On top of an oil tank, a clamp sleeve holds a sliding column with a bowl at its head. Design the neck that joins sleeve to tank. Heights are from the top of the tank's crown.

- Crown: 1.5 mm steel, domed to 600 mm radius, with a 48.3 mm hole.
- Stiffening plate inside the crown: steel, 48.3 mm bore, from 5.6 to 9.6 mm below the datum.
- Sleeve: M48 x 2 internal thread. Its lower end is at +9.9 mm; an inner shoulder with a 33 mm bore faces down at +31.9 mm.
- Seal against that shoulder: O-ring 38 x 3, to be squeezed 15 to 25%.
- The column's 28 mm tube, with a 31.6 mm snap ring at its foot, passes through.

A push on the raised bowl, with a load at its edge, brings 147 N m of bending. The tank sees up to 0.7 bar and oil vapour. The sleeve is tightened with 40 N m. Yearly need: 3,000.

The neck has to be welded to crown and plate and also carry a fine thread, so it is turned from heavy tube in S235, in one chucking.

The outside is 48 mm, for the thread and the two holes. The 34 mm bore passes the snap ring with 1.2 mm a side. At the thread's root the section modulus is about 6,400 mm³, so 147 N m gives 23 MPa.

The top ends in a nose 38 mm across and 2.4 mm high. The O-ring lies round it and is squeezed from 3 to 2.4 mm, which is 20%. The sleeve then lands on the nose, metal to metal, so bending doesn't work the rubber.

The neck is 44 mm long. Its foot reaches 2.5 mm below the stiffening plate, which leaves an edge to weld to. The thread stops about 8 mm above the crown, clear of the outer bead.

CAD program (FreeCAD, mm):

```python
"""Neck. M48 x 2 outside; an O-ring lies round the nose. z = 0 is the foot, 12.1 mm below the top of the crown."""

import FreeCAD as App
import Part
from FreeCAD import Vector

NECK_D = 48
NECK_BORE = 34
NECK_H = 44
NECK_NOSE_D = 38
NECK_NOSE_H = 2.4
NECK_TOP = NECK_H - NECK_NOSE_H
NECK_OUTSIDE = [(NECK_NOSE_D - 1, NECK_H), (NECK_NOSE_D, NECK_H - 0.5), (NECK_NOSE_D, NECK_TOP), (NECK_D - 2, NECK_TOP), (NECK_D, NECK_TOP - 1), (NECK_D, 0)]
points = [(NECK_BORE, NECK_H), *NECK_OUTSIDE, (NECK_BORE, 0)]

profile = Part.makePolygon([Vector(d / 2, 0, z) for d, z in points + points[:1]])
result = Part.Face(profile).revolve(Vector(0, 0, 0), Vector(0, 0, 1), 360)

Part.show(result)
```
